Air springs under a measuring table are damped by throttling the air between each spring and its tank. The same throttle in each spring's inlet steadies the levelling. Each table needs eight, so 320 a year.

- It goes between a G1/8 port and a push-in fitting with a G1/8 stud 6 mm long.
- Four ports are in spring chambers, with threads 12 mm deep and a flat seat 18 mm across.
- Four ports are in 12 mm tank end plates, which lie 8 mm inside the mouth of a tube. The fitting's hexagon must stand outside that mouth.
- The table moves by micrometres, so the throttle must work at very small flows. There it should resist with 15 to 20 Pa per mL/s, for air of 1.8 × 10⁻⁵ Pa·s.
- Dry air or nitrogen at up to 5.5 bar. Studs without a seal of their own take thread sealant.
- It must come out with a spanner for cleaning.

The pressure drop of a thin, sharp-edged hole grows with the square of the flow, so it would hardly damp movements of a few micrometres. A capillary resists by wall friction, in proportion to flow. With 0.7 mm bore and 6 mm length it gives 128 × 1.8 × 10⁻⁵ × 0.006/(π × 0.0007⁴), about 18 Pa per mL/s. A 0.8 mm bore would give only 11. The damping itself is still to be tested.

The part is turned from 14 mm hexagon bar in brass C360, which drills cleanly at this small size. Its corners measure 16.2 mm and stay on the 18 mm seat. The parallel thread doesn't seal by itself and the stud has no seal, so it takes sealant. The first two threads at the tip stay bare, to keep sealant out of the capillary.

The capillary runs through the tip of the 8 mm stud. A 4 mm passage leads to it from the socket, so the fine drill goes only 6 mm deep and not 11 mm.

The hexagon is 15 mm high, which puts the fitting 7 mm outside the tank tube. Its socket is tapped 10 mm deep for the 6 mm stud.

CAD program (build123d, mm):

```python
"""Orifice. Screws in between a port and its fitting; the capillary runs through the tip of its stud."""

from build123d import *

UP = (Align.CENTER, Align.CENTER, Align.MIN)
DOWN = (Align.CENTER, Align.CENTER, Align.MAX)
PORT_D, PORT_LEAD, PORT_CORE, PORT_TAP, PORT_DRILL = 9.73, 0.907, 8.8, 10, 12
PORT_STUD = 8
ORIFICE_FLATS, ORIFICE_H, ORIFICE_NECK, ORIFICE_BORE, ORIFICE_L = 14, 15, (8.4, 1.6), 0.7, 6
PASSAGE_D = 4


def rims(part, d):
    """The circular edges of that diameter, lowest first."""
    return part.edges().filter_by(GeomType.CIRCLE).filter_by(lambda e: abs(2 * e.radius - d) < 0.01).sort_by(Axis.Z)


def sleeve(outside, bore, length):
    with BuildPart() as part:
        Cylinder(outside / 2, length, align=UP)
        Hole(bore / 2)
    return part.part


def hexagon(flats, height):
    with BuildPart() as part:
        with BuildSketch():
            RegularPolygon(flats / 2, 6, major_radius=False)
        extrude(amount=height)
    return part.part


with BuildPart() as orifice:
    add(hexagon(ORIFICE_FLATS, ORIFICE_H))
    Cylinder(PORT_D / 2, PORT_STUD, align=DOWN)
    with Locations((0, 0, -ORIFICE_NECK[1])):
        add(sleeve(PORT_D, *ORIFICE_NECK), mode=Mode.SUBTRACT)
    chamfer(rims(orifice, PORT_D)[0], PORT_LEAD * 0.8)
    with Locations((0, 0, ORIFICE_H)):
        Hole(PORT_D / 2, PORT_TAP)
        Hole(PORT_CORE / 2, PORT_DRILL)
        Hole(PASSAGE_D / 2, ORIFICE_H + PORT_STUD - ORIFICE_L)
    Hole(ORIFICE_BORE / 2)

result = orifice.part
```
